We need the shaft of a 750 W servo motor, 100,000 a year. Positions run rearward from the mounting face.

- Machine end: 19 h6 from -35 to -5.5, key 6 x 6 x 25 from the tip with its floor 15.5 from the far side, M6 thread 20 deep.
- Lip seal for a 20 mm shaft, -2.5 to 2.5, its lip near -1.
- Front bearing: bore 20, from 4.5 to 18.5, held both ways on the shaft; it goes on from the machine end.
- Rotor: two steel cores, bore 22, from 29 to 84.1, with a 2.28 mm balance plate at each end. All are pressed on from the rear.
- Rear bearing: bore 15, from 97.5 to 108.5.
- Encoder hub: taper 1 in 10, 9 mm across at 112, reaching back to 122, where a web lets an M3 screw draw it on.

Peak torque is 7.16 N m, top speed 5,000 rpm. A belt pulls 245 N at -17.5, and 98 N pushes inward.

Every piece must pass the seats before its own, so the diameters step down both ways from a 25 mm collar between front bearing and rotor. The collar stops both. A retaining ring in a groove 19 mm across holds the bearing's other side.

The seal runs on 19.8, not 20, so the bearing passes over without scratching the track. The lip rubs at 5.2 m/s at top speed, so the track is induction hardened.

C45 is strong enough: at the groove, bending is 245 x 22 / 673 = 8 MPa and torsion 5.3 MPa. The rotor seat is 22.035, a press fit that carries the torque without a key.

The shaft is turned from bar from both ends. Both threads begin in 60 degree centres, on which the seats are ground, so they share one axis. The keyway is milled, open at the tip and round at its inner end. The shaft ends at 121, 1 mm short of the hub's web, so the screw seats the taper and not the end face.

The model, in FreeCAD:

```python
"""Shaft."""

from math import radians, tan
import FreeCAD as App
import Part
from FreeCAD import Vector

SHAFT_D = 18.993  # 19 h6
SHAFT_TIP = -35
SHAFT_FREE = 29.5
KEY_W = 6  # DIN 6885 A, 6 x 6; its round nose leads a hub's keyway in
KEYWAY_W = 5.985  # N9
KEY_L = 25
KEY_FLOOR = 6  # from the axis: 15.5 from the far side
TIP_THREAD = 6
TIP_THREAD_L = 20
TIP_CENTRE, STUB_CENTRE = 9.6, 5.3  # 60 degree seats as DIN 332-D, M6 and M3
LEAD_IN = 0.5
PITCH = {2: 0.4, 2.5: 0.45, 3: 0.5, 6: 1}
SEAL_TRACK_D, SEAL_TRACK = 19.8, (-4, 1)  # hardened, and 0.2 under the bearing that passes over it
FRONT_ID = 20
FRONT_W = 14
REAR_ID = 15
JOURNAL_OVER = 0.005  # k5
FRONT_BEARING_Z = 4.5
FRONT_BEARING_END = FRONT_BEARING_Z + FRONT_W
SHAFT_GROOVE_D = 19
SHAFT_GROOVE_W = 1.3
REAR_BEARING_Z = 97.5
CORE_Z = 29
CORE_BORE = 22
CORE_GRIP = 0.035
COLLAR_D = 25
PLATE_T = 2.28
SEAT_END = 87.5
NECK_D = 19.5
ENCODER_Z = 112
STUB_D, STUB_TAPER = 9, 10  # 1 in 10
SHAFT_END = 121
STUB_THREAD_L = 9


def slope(angle):
    return tan(radians(angle))


def half_section(*corners):
    """An outline of (radius, z) corners to revolve."""
    points = [Vector(r, 0, z) for r, z in corners]
    return Part.Face(Part.makePolygon(points + points[:1]))


def ring_section(inner_d, outer_d, z0, z1):
    return half_section((inner_d / 2, z0), (outer_d / 2, z0), (outer_d / 2, z1), (inner_d / 2, z1))


def revolved(section):
    return section.revolve(Vector(0, 0, 0), Vector(0, 0, 1), 360)


def drill_depth(d, thread):
    return thread + 2 * PITCH[d]


def tapped_hole(d, thread, point=140):
    """A blind tapped hole that runs down from z = 0."""
    core, depth = (d - PITCH[d]) / 2, drill_depth(d, thread)
    return revolved(half_section((0, 0), (d / 2, 0), (d / 2, -thread), (core, -thread), (core, -depth),
                                 (0, -depth - core * slope(90 - point / 2))))


def stub_corner(z):
    """Where the encoder's taper stands at that z."""
    return (STUB_D - (z - ENCODER_Z) / STUB_TAPER) / 2, z


FRONT_JOURNAL, REAR_JOURNAL, CORE_SEAT = FRONT_ID + JOURNAL_OVER, REAR_ID + JOURNAL_OVER, CORE_BORE + CORE_GRIP
SHOULDER_Z, COLLAR_END = SHAFT_TIP + SHAFT_FREE, CORE_Z - PLATE_T
SHAFT_FRONT = [(SHAFT_D / 2 - LEAD_IN, SHAFT_TIP), (SHAFT_D / 2, SHAFT_TIP + LEAD_IN), (SHAFT_D / 2, SHOULDER_Z),
               *((SEAL_TRACK_D / 2, z) for z in SEAL_TRACK), (FRONT_JOURNAL / 2, SEAL_TRACK[1] + LEAD_IN),
               (FRONT_JOURNAL / 2, FRONT_BEARING_END), (COLLAR_D / 2, FRONT_BEARING_END)]
STUB = [stub_corner(SHAFT_END - 0.3), stub_corner(ENCODER_Z)]
SHAFT_REAR = [(STUB[0][0] - 0.3, SHAFT_END), *STUB,
              (REAR_JOURNAL / 2 - LEAD_IN, ENCODER_Z), (REAR_JOURNAL / 2, ENCODER_Z - 1), (REAR_JOURNAL / 2, REAR_BEARING_Z),
              (NECK_D / 2, REAR_BEARING_Z), (NECK_D / 2, SEAT_END + 3), (CORE_SEAT / 2, SEAT_END),
              (CORE_SEAT / 2, COLLAR_END), (COLLAR_D / 2, COLLAR_END)]


def centre_depth(d):
    return d / 2 / slope(30)


def keyway_outline():
    """Open at the shaft's tip, which is at x = 0, and round at the inner end."""
    straight, half = KEY_L - KEY_W / 2, KEYWAY_W / 2
    a, b = Vector(0, -half, 0), Vector(straight, -half, 0)
    c, d = Vector(straight, half, 0), Vector(0, half, 0)
    return Part.Face(Part.Wire([
        Part.LineSegment(a, b).toShape(),
        Part.Arc(b, Vector(straight + half, 0, 0), c).toShape(),
        Part.LineSegment(c, d).toShape(),
        Part.LineSegment(d, a).toShape(),
    ]))


# x runs up the shaft and z points out of it
KEY_SEAT = App.Placement(Vector(KEY_FLOOR, 0, SHAFT_TIP), App.Rotation(Vector(1, 0, 1), 180))

shaft = revolved(half_section((0, SHAFT_TIP), *SHAFT_FRONT, *SHAFT_REAR[::-1], (0, SHAFT_END)))
shaft = shaft.cut(revolved(ring_section(SHAFT_GROOVE_D, COLLAR_D, FRONT_BEARING_Z - SHAFT_GROOVE_W, FRONT_BEARING_Z)))
keyway = keyway_outline().transformed(KEY_SEAT.toMatrix()).extrude(Vector(KEY_W, 0, 0))
shaft = shaft.cut(keyway)
# a tapped centre in each end
for end, d, thread, centre in (
        (App.Placement(Vector(0, 0, SHAFT_TIP), App.Rotation(Vector(1, 0, 0), 180)), TIP_THREAD, TIP_THREAD_L, TIP_CENTRE),
        (App.Placement(Vector(0, 0, SHAFT_END), App.Rotation()), 3, STUB_THREAD_L, STUB_CENTRE)):
    depth = centre_depth(centre)
    seat = Part.makeCone(0, centre / 2, depth, Vector(0, 0, -depth))
    for tool in (tapped_hole(d, thread), seat):
        shaft = shaft.cut(tool.transformed(end.toMatrix()))

result = shaft.removeSplitter()
Part.show(result)
```
